The battery of a radio-controlled truck is held down by a strap, and one of these posts stands at each end of it. Heights run from the base plate's top face: the post stands in a hexagonal rim, 7.16 mm across flats and 1.8 mm high, and a 3 x 12 mm self-tapping screw reaches 9 mm into it from below. The strap, 2.5 mm thick with 4.7 mm holes, must lie at 24 mm, level with the top of the pack. A spring clip of 1.2 mm wire locks it from above and has to point a set way at each post. Owners change packs without tools, often with dusty hands. If the truck lands on its roof, the 320 g pack pulls about 17 N on each post. 100,000 a year.

The strap needs a seat, a peg and a lock, and the screw needs something to bite in. One moulding in glass-filled nylon does all four.

A flange 8.4 mm across has its top at 24 mm, so the strap rests level and cannot be pressed down past the pack. Above it a 4.4 mm peg passes the strap's hole with 0.3 mm of play and ends in a cone that finds the hole. The clip's hole is 1.4 mm wide at 27.1 mm, so the wire lies right on the strap. Even there the peg keeps about 9 mm², and 17 N is only 2 MPa.

The foot is a hexagon 7 mm across flats. It stops the post from turning under the screw and keeps the clip pointing the way it was set. It does not choose that way: the post also fits the rim with the clip's hole 60° off to either side, so the hole must be lined up before the screw is driven. The lower 12 mm is 6.4 mm thick round a 2.4 mm pilot hole; above that the post thins to 4.4 mm. The mould parts along the axis, with the clip's hole in the line of draw.

The part in FreeCAD (millimetres):

```python
"""Strap post. Here z = 0 is the underside of the 3 mm base plate, so the foot stands at z = 3 and all heights are 3 mm more than from the plate's top."""

import FreeCAD as App
import Part
from FreeCAD import Vector
from math import cos, radians, sin, tan

PIN_DRAFT = 0.6
PILOT = 2.4
PLATE_T = 3
POST_AF, POST_RIM = 7, (11.4, 1.8)  # the hexagon foot across its flats, and the rim that it stands in: outside diameter, height
PACK = (135, 47, 24)


def revolved(profile):
    """Revolves an outline of (radius, height) about the z axis."""
    points = [Vector(x, 0, z) for x, z in profile]
    face = Part.Face(Part.makePolygon(points + points[:1]))
    return face.revolve(Vector(0, 0, 0), Vector(0, 0, 1), 360)


def rod(d, start, end):
    run = Vector(*end) - Vector(*start)
    return Part.makeCylinder(d / 2, run.Length, Vector(*start), run)


def cored(d, mouth, tip):
    """A hole that a core pin forms, as (diameter in the middle, mouth, tip)."""
    run = Vector(*tip) - Vector(*mouth)
    taper = run.Length / 2 * tan(radians(PIN_DRAFT))
    return Part.makeCone(d / 2 + taper, d / 2 - taper, run.Length, Vector(*mouth), run)


STRAP_Z, STRAP_T, STRAP_PIN = PLATE_T + PACK[2], 2.5, 4.4
CLIP_WIRE = 1.2
CLIP_HOLE_Z = STRAP_Z + STRAP_T + CLIP_WIRE / 2
STRAP_PILOT = (PILOT, (0, 0, PLATE_T), (0, 0, PLATE_T + 10.5))

r = STRAP_PIN / 2
corner_r = POST_AF / 2 / cos(radians(30))
corners = [Vector(corner_r * cos(radians(a)), corner_r * sin(radians(a)), PLATE_T) for a in range(30, 390, 60)]
foot = Part.Face(Part.makePolygon(corners + corners[:1])).extrude(Vector(0, 0, POST_RIM[1] + 0.7))
post = foot.fuse(revolved([(0, PLATE_T), (3.2, PLATE_T), (3.2, PLATE_T + 12), (r, PLATE_T + 13), (r, STRAP_Z - 2.5), (4.2, STRAP_Z - 1.5), (4.2, STRAP_Z), (r, STRAP_Z), (r, STRAP_Z + 6), (1.2, STRAP_Z + 7.5), (0, STRAP_Z + 7.5)])).removeSplitter()
post = post.cut(cored(*STRAP_PILOT))
post = post.cut(rod(CLIP_WIRE + 0.2, (-5, 0, CLIP_HOLE_Z), (5, 0, CLIP_HOLE_Z)))

result = post
Part.show(result)
```
